Chassis of a small servo's greased gearbox; 30,000 a year. Datum: middle of its lower seam, x toward the output, z up, mm. Seams at z 0 and 6.8; both neighbours have rebates 1.0 deep behind 0.8 rims. The lower one, the middle case, also has a notch 1.5 wide and 0.65 deep across its −x wall at y 1.6. Panel opening: 41.5 × 21.

- x 10.25: bearing 6 × 12 × 3 stands at z 6.8, its inner ring fixed, 215 N. Below, sensor face z 1.3, nose 4 × 2, key 1.2 toward +x, shaft 2.5, 1.6 screws at y ±6.6.
- x −0.35: bush 3.64, z 3.7–5.3. Wheel 14.16, z 5.4–6.4, drops in from above.
- x −9.35: fixed pin 1.98 from z 7.8, inside a gear bored 7.5 from z 6.9 to 10.45.
- x −8.75: motor 17 across, face z 3.7, nose 4.5 × 0.8, M1.6 threads at y ±5.5, locating hole 1.6 × 1.4 at x −14.25. Pinion 3.84, top z 6.6.
- Screws: 2.0 passing at (±17.8, ±7.8); 1.6 biting at (3.3, ±8.3).

The rear pin stands almost over the motor pinion, so something must bridge that pinion and still let the wheel drop in. I use a tower, 6.8 mm across at its foot, with a 1.2 mm roof over the pinion, 0.9 mm where the pin's hole enters it. A 7.25 mm radius cut about the wheel's axis opens its side and clears the wheel by 0.17 mm.

Injection-moulded PA6-GF30 gives the tower, bosses, screw holes and lips in one piece. A 1.4 mm plate divides two trays, one for the gears and one for motor and sensor. The mould parts at the lower seam, and its core reaches up inside the tower to form the window.

The bearing slips onto a 5.99 mm spigot with the sensor's shaft hole through it. At 215 N, acting 1.5 mm above the shoulder, the spigot sees 323 N mm / 19.8 mm³ = 16 MPa, so it needs no metal insert. Spigot, pin hole and bush seat are left without draft. A small peg enters the motor's locating hole, so the motor fits one way round.

The part in FreeCAD (millimetres):

```python
"""Gear deck. The solid's z = 0 is the lower seam; heights named Z_ count from the servo's underside, 17.7 below it."""

import FreeCAD as App
import Part
from FreeCAD import Vector
from math import copysign, radians, tan

CASE_L = 40.5
CASE_W = 20.5
CASE_R = 0.8
Z_DECK = 17.7
Z_COVER = 24.5
DRAFT = 0.6
STEEP_DRAFT = 1.5
SHUT_OFF = 3
EDGE_R = 0.3
SEAM = 0.1
INNER_R, MOULD_PLAY, LEAD_IN, MOUTH_ANGLE, SEAT_ANGLE = 0.4, 0.15, 0.15, 45, 25  # inside corners, loose fits and lead-ins
RIM = 0.8
LIP = 0.7
LIP_H = 0.8
LIP_PLAY = 0.05
WALL = RIM + LIP_PLAY + LIP
SIDE_LIP_L, SIDE_LIP_X, END_LIP_L, END_LIP_Y = 8.0, 10.0, 2.0, 4.4
KEY_W, KEY_H, KEY_Y = 1.4, 0.6, 1.6  # the middle case fits one way round
CASE_SCREW_X = 17.8
CASE_SCREW_Y = 7.8
CASE_HOLE = 2.3
COLUMN_R = 2.1
CASE_SCREWS = [(i * CASE_SCREW_X, j * CASE_SCREW_Y) for i in (1, -1) for j in (1, -1)]
MESH_1 = (0.3, 10, 46)
MESH_2 = (0.3, 12, 48)
MESH_4 = (0.4, 12, 41)
X_OUTPUT = 10.25
X_CENTRE = X_OUTPUT - MESH_4[0] * (MESH_4[1] + MESH_4[2]) / 2
X_REAR = X_CENTRE - MESH_2[0] * (MESH_2[1] + MESH_2[2]) / 2
X_MOTOR = X_CENTRE - MESH_1[0] * (MESH_1[1] + MESH_1[2]) / 2  # nearer than the rear pin, so that the first wheel drops past the tower
Z_REAR_PIN = 25.5
DECK_BUSH_SEAT = 3.6
Z_HUB = 24.5
LOWER_BEARING = (6.0, 12.0, 3.0)
BEARING_SLIP = 0.01
SPIGOT_D = LOWER_BEARING[0] - BEARING_SLIP
COVER_SCREW_X = 3.3
COVER_SCREW_Y = 8.3
COVER_SCREW_BOSS = 3.3
SMALL_PILOT = 1.3
COVER_SCREWS = [(COVER_SCREW_X, j * COVER_SCREW_Y) for j in (1, -1)]
Z_PLATE, PLATE_T, WHEEL_ROOM_R = 21.4, 1.4, 7.25
TOWER_D, Z_TOWER_ROOF, TOWER_ROOF_T, TOWER_TOP_D, TOWER_PIN_HOLE = 6.8, 24.6, 1.2, 4.2, 1.96
Z_TOWER_TOP, MOTOR_PILOT_D, MOTOR_HOLE = 28.0, 4.62, 1.85
SHOULDER_D, SPIGOT_L, POT_SHAFT_HOLE = 7.2, 2.9, 3.1
BUSH_PAD_D, BUSH_PAD_H, POT_BOSS_D, POT_BAR_W, POT_PAD_H = 5.6, 1.0, 6.4, 3.6, 1.0
CRADLE_D = 17.4
MOTOR_SCREW_Y = 5.5
MOTOR_KEY_X = -5.5
PEG_D = 1.4
PEG_H = 1.1
Z_POT = 19.0
POT_SCREW_Y = 6.6
POT_NOSE_D = 4.0
POT_NOSE_H = 2.0
POT_KEY_W = 1.2
POT_KEY_H = 1.0
MOTOR_SCREWS = [(X_MOTOR, j * MOTOR_SCREW_Y) for j in (1, -1)]
POT_SCREWS = [(X_OUTPUT, j * POT_SCREW_Y) for j in (1, -1)]


def at(shape, z, *spots):
    """Copies of a shape at a height, one on each spot."""
    return [shape.translated(Vector(x, y, z - Z_DECK)) for x, y in spots]


def wedge(length, width, end_length, end_width, height):
    """Block between two level rectangles, from z = 0 up or down."""
    x, y, end_x, end_y = length / 2, width / 2, end_length / 2, end_width / 2
    block = Part.makeWedge(-x, 0, -y, -end_y, -end_x, x, abs(height), y, end_y, end_x)
    return block.rotated(Vector(0, 0, 0), Vector(1, 0, 0), copysign(90, height))


def lips(z, height):
    """Eight lips along the inner edge of a wall."""
    x, y = CASE_L / 2 - WALL + LIP / 2, CASE_W / 2 - WALL + LIP / 2
    signs = [(i, j) for i in (1, -1) for j in (1, -1)]
    side = drafted(SIDE_LIP_L, LIP, height, STEEP_DRAFT)
    end = drafted(LIP, END_LIP_L, height, STEEP_DRAFT)
    return (at(side, z, *[(i * SIDE_LIP_X, j * y) for i, j in signs])
            + at(end, z, *[(i * x, j * END_LIP_Y) for i, j in signs]))


def post(diameter, height, angle=DRAFT, sweep=360):
    """Drafted boss or core pin that stands on z = 0, or hangs from it."""
    end = diameter / 2 - abs(height) * tan(radians(angle))
    if height > 0:
        return Part.makeCone(diameter / 2, end, height, Vector(0, 0, 0), Vector(0, 0, 1), sweep)
    return Part.makeCone(end, diameter / 2, -height, Vector(0, 0, height), Vector(0, 0, 1), sweep)


def peg(diameter, height, lead_in=EDGE_R):
    """A post with a chamfered end."""
    pin = post(diameter, height)
    return pin.makeChamfer(lead_in, [e for e in pin.Edges if abs(e.CenterOfMass.z - height) < 1e-4])


def drafted(length, width, height, angle=DRAFT):
    """A level rectangle extruded up or down, its sides leaning in from it."""
    inset = abs(height) * tan(radians(angle))
    return wedge(length, width, length - 2 * inset, width - 2 * inset, height)


def drafted_round(length, width, radius, height, angle=DRAFT):
    """A drafted block with round corners."""
    inset = abs(height) * tan(radians(angle))
    x, y = length / 2 - radius, width / 2 - radius
    along = wedge(length, 2 * y, length - 2 * inset, 2 * y, height)
    across = wedge(2 * x, width, 2 * x, width - 2 * inset, height)
    quarter = post(2 * radius, height, angle, 90)
    quarters = []
    for i, (cx, cy) in enumerate([(x, y), (-x, y), (-x, -y), (x, -y)]):
        quarters.append(quarter.rotated(Vector(0, 0, 0), Vector(0, 0, 1), 90 * i).translated(Vector(cx, cy, 0)))
    return along.fuse([across] + quarters).removeSplitter()


def tray(depth):
    """A drafted pocket between the walls, screw columns and bosses, rounded along its floor."""
    pocket = drafted(CASE_L - 2 * WALL, CASE_W - 2 * WALL, depth)
    column = drafted_round(CASE_L - 2 * (CASE_SCREW_X - COLUMN_R), CASE_W - 2 * (CASE_SCREW_Y - COLUMN_R), COLUMN_R, depth, -DRAFT)
    solids = at(column, Z_DECK, *[(i * CASE_L / 2, j * CASE_W / 2) for i in (1, -1) for j in (1, -1)])
    for x, y in COVER_SCREWS:
        # the seam of the boss lies in the wall
        boss = post(COVER_SCREW_BOSS, depth, -DRAFT).rotated(Vector(0, 0, 0), Vector(0, 0, 1), copysign(90, y))
        solids += at(boss, Z_DECK, (x, y))
    pocket = pocket.cut(solids).removeSplitter().Solids[0]
    return pocket.makeFillet(INNER_R, [e for e in pocket.Edges if abs(e.CenterOfMass.z - depth) < 1e-4])


def pinion_room():
    """The motor's pilot hole, which runs on up to the roof of the deck's tower."""
    return post(MOTOR_PILOT_D, Z_TOWER_ROOF - Z_PLATE, SHUT_OFF)


output, centre, rear, motor = (X_OUTPUT, 0), (X_CENTRE, 0), (X_REAR, 0), (X_MOTOR, 0)
floor, tower = Z_PLATE + PLATE_T, Z_TOWER_ROOF + TOWER_ROOF_T

deck = drafted_round(CASE_L, CASE_W, CASE_R, Z_COVER - Z_DECK)
deck = deck.makeChamfer(SEAM, [e for e in deck.Edges if abs(e.CenterOfMass.z - (Z_COVER - Z_DECK)) < 1e-4])
key = drafted(WALL, KEY_W, -KEY_H, STEEP_DRAFT)
deck = deck.fuse(at(key, Z_DECK, (-CASE_L / 2 + WALL / 2, KEY_Y)))

# a tray on each side of the plate, and the lips
deck = deck.cut(tray(Z_PLATE - Z_DECK))
deck = deck.cut(at(tray(floor - Z_COVER), Z_COVER, (0, 0)))
deck = deck.fuse(lips(Z_DECK, -LIP_H))
deck = deck.fuse(lips(Z_COVER, LIP_H)).removeSplitter()

# tower over the motor pinion and shoulder of the lower bearing, both cut back so that the first wheel drops straight in
deck = deck.fuse(at(post(TOWER_D, tower - floor, STEEP_DRAFT), floor, rear))
deck = deck.fuse(at(post(TOWER_TOP_D, Z_TOWER_TOP - Z_TOWER_ROOF), Z_TOWER_ROOF, rear))
deck = deck.fuse(at(post(SHOULDER_D, Z_HUB - floor, STEEP_DRAFT), floor, output)).removeSplitter()
deck = deck.cut(at(post(2 * WHEEL_ROOM_R, Z_TOWER_TOP - floor, -DRAFT), floor, centre))
deck = deck.cut(at(pinion_room(), Z_PLATE, motor))
deck = deck.fuse(at(peg(PEG_D, -PEG_H), Z_PLATE, (X_MOTOR + MOTOR_KEY_X, 0)))
deck = deck.cut(at(Part.makeCylinder(TOWER_PIN_HOLE / 2, Z_TOWER_TOP - Z_REAR_PIN), Z_REAR_PIN, rear))
deck = deck.cut(at(post(TOWER_PIN_HOLE + 2 * LEAD_IN, -EDGE_R, MOUTH_ANGLE), Z_TOWER_TOP, rear))
deck = deck.fuse(at(Part.makeCylinder(SPIGOT_D / 2, SPIGOT_L - EDGE_R), Z_HUB, output))
deck = deck.fuse(at(post(SPIGOT_D, EDGE_R, SEAT_ANGLE), Z_HUB + SPIGOT_L - EDGE_R, output)).removeSplitter()

# seat of the centre bush, with a pad under it beside the motor
pad = at(post(BUSH_PAD_D, -BUSH_PAD_H, STEEP_DRAFT), Z_PLATE, centre)[0]
pad = pad.cut(at(post(CRADLE_D, -BUSH_PAD_H, -STEEP_DRAFT), Z_PLATE, motor))
deck = deck.fuse(pad).removeSplitter()
deck = deck.cut(at(Part.makeCylinder(DECK_BUSH_SEAT / 2, PLATE_T), Z_PLATE, centre))
deck = deck.cut(at(post(DECK_BUSH_SEAT + 2 * LEAD_IN, -EDGE_R, MOUTH_ANGLE), floor, centre))

# seat of the potentiometer, with the slot for its key
seat = post(POT_BOSS_D, Z_POT - Z_PLATE).fuse(drafted(POT_BAR_W, CASE_W - 2 * RIM, Z_POT - Z_PLATE)).removeSplitter()
deck = deck.fuse(at(seat, Z_PLATE, output)).removeSplitter()
deck = deck.cut(at(post(POT_NOSE_D + MOULD_PLAY, POT_NOSE_H + MOULD_PLAY), Z_POT, output))
deck = deck.cut(at(post(POT_NOSE_D + 2 * EDGE_R, EDGE_R, MOUTH_ANGLE), Z_POT, output))
slot = Part.makeBox(POT_BOSS_D, POT_KEY_W + MOULD_PLAY, POT_KEY_H + MOULD_PLAY, Vector(0, -(POT_KEY_W + MOULD_PLAY) / 2, 0))
deck = deck.cut(at(slot, Z_POT, output))
deck = deck.cut(at(post(POT_SHAFT_HOLE, Z_HUB + SPIGOT_L - Z_POT), Z_POT, output))
deck = deck.fuse(at(post(POT_BAR_W, POT_PAD_H, STEEP_DRAFT), floor, *POT_SCREWS)).removeSplitter()

# screw holes; the cover screws bite in and below the plate
deck = deck.cut(at(post(SMALL_PILOT, floor + POT_PAD_H - Z_POT), Z_POT, *POT_SCREWS))
deck = deck.cut(at(post(MOTOR_HOLE, -PLATE_T, -DRAFT), floor, *MOTOR_SCREWS))
deck = deck.cut(at(post(MOTOR_HOLE, Z_COVER - floor, -STEEP_DRAFT), floor, *COVER_SCREWS))
deck = deck.cut(at(post(SMALL_PILOT, Z_DECK - floor), floor, *COVER_SCREWS))
deck = deck.cut(at(post(CASE_HOLE, Z_DECK - Z_COVER, -DRAFT), Z_COVER, *CASE_SCREWS))

result = deck.removeSplitter()
Part.show(result)
```
